Something has to hold the front lenses in a binocular's barrel. Count stations in mm, forward.

The lens stack ends at 147.5 in a flat rim, 52 across, whose inner 50 mm must stay clear for light. The middle of the glass bulges forward to 152. The cell round it has a 52.1 bore up to 149.5, then an M53 x 0.75 internal thread to its front end at 161.5. An O-ring round the lens does the sealing, so this part only has to keep the glass seated.

On a 50 °C day the trapped gas pushes the glass outward with about 22 N. The part is in full view of the sky, so it must not glint. Assemblers fit it from the front and may need to take it out again until it's locked. Two per binocular: 100,000 a year.

The light needs 50 mm and the thread is 53, so only a thin ring fits: a 1.5 mm wall, thread included. Aluminium 6061 tube, turned, holds that wall round; black anodising keeps it from glinting.

The rear 2.5 mm is a plain skirt, 51.9 mm across, that enters the 52.1 mm bore and presses on the 1 mm rim of the glass. Thread follows from 150 to the slotted front. For 22 N that is ample; the length brings the front face to 155, 3 mm beyond the bulge of the lens, so that a key can't touch the glass. The ring still lies 6.5 mm inside the cell's mouth.

A slot 1.5 mm wide and 1 mm deep crosses the front face for the key. Epoxy locks the ring once the lenses are right.

The model, in CadQuery:

```python
"""Objective ring."""

import cadquery as cq

BODY_D = 56.2
OBJECTIVE_D = 52
APERTURE = 50
OBJECTIVE_FACE = 147.5
RETAINER_THREAD, RETAINER_THREAD_Y, RETAINER_FRONT = 53, 150, 155
TOOL_SLOT = (1.5, 1)


def revolved(*outline):
    """The solid that an outline of (diameter, station) sweeps about Y."""
    return (
        cq.Workplane("XY")
        .polyline([(d / 2, y) for d, y in outline])
        .close()
        .revolve(360, (0, 0, 0), (0, 1, 0))
    )


def straight(d, rear, front):
    """A cylindrical stretch of an outline."""
    return (d, rear), (d, front)


def tool_slot(y, width, depth):
    """A slot along X across the end face at y, for a key or driver."""
    return cq.Workplane("XY", origin=(0, y, 0)).box(BODY_D + 2, 2 * depth, width)


retainer = revolved(
    *straight(OBJECTIVE_D - 0.1, OBJECTIVE_FACE, RETAINER_THREAD_Y),
    *straight(RETAINER_THREAD, RETAINER_THREAD_Y, RETAINER_FRONT),
    *straight(APERTURE, RETAINER_FRONT, OBJECTIVE_FACE),
).cut(tool_slot(RETAINER_FRONT, *TOOL_SLOT))

result = retainer
```
